Above the filter of a robot's dust cartridge sits a hinged lid. Air leaking in past its edge would rob the filter of suction, so the edge needs a seal, which also has to keep the lid shut, as the lid has no latch. Sizes in mm from the rear wall of the filter well, forward positive.
- Well: 117 wide between side walls, with rear corners of about radius 2.
- Lid: a rib 2.9 deep under it runs 2.2 inside the rear wall and both side walls, up to 60.3 from the rear. The hinge in front has a seal of its own.
- Below the lid's underside 8.2 are free above the filter.
- The lid swings up through 100°; the seal is glued to it, moves with it and slides along the walls.
- Suction inside: up to 4 kPa. Fine dust, hand opening.
- 50,000 a year.

The gap between rib and wall is 2.2 mm, so the seal is a foam band 3 mm wide. Closing the lid squeezes it by 0.8 mm, about a quarter, which takes up the mouldings' tolerances and still lets a finger open the lid. The same squeeze gives the friction that holds the lid shut.

It is cut in one piece as a U, along the rear and both sides. A straight strip bent round the corners would gape or need joints there. The U lies flat in a 4 mm sheet, so its 3 mm width comes from the steel-rule die and its 4 mm height from the sheet. That height reaches 1.1 mm below the rib, well clear of the filter. The outer corners have a radius of 2.8 mm to follow the well. The legs end where the rib does, short of the hinge.

The part in OpenSCAD (millimetres):

```openscad
// Lid seal. Foam that the well's wall squeezes from 3 to 2.2; its friction keeps the lid shut.
// X runs forward, with the well's rear wall at X = -124; Z runs up from the foam's lower face.

$fn = 96;

FILTER_WELL = [-124, -57.6, -58.5, 58.5];
LID_HINGE = [-60.7, 63.4];  // X, and height over the robot's floor, which is not used here
LID_SEAL_H = 4;

// A band along the rear and both sides of the filter well, between two insets.
module lid_band(outer, inner) {
    x0 = FILTER_WELL[0];
    y = FILTER_WELL[3];
    end = LID_HINGE[0] - 3;
    r = 2 - outer;

    difference() {
        hull() {
            for (side = [-1, 1])
                translate([x0 + outer + r, side * (y - outer - r)])
                    circle(r);
            translate([x0 + outer + r, outer - y])
                square([end - x0 - outer - r, 2 * (y - outer)]);
        }
        translate([x0 + inner, inner - y])
            square([end + 1 - x0 - inner, 2 * (y - inner)]);
    }
}

linear_extrude(LID_SEAL_H)
    lid_band(-0.8, 2.2);
```
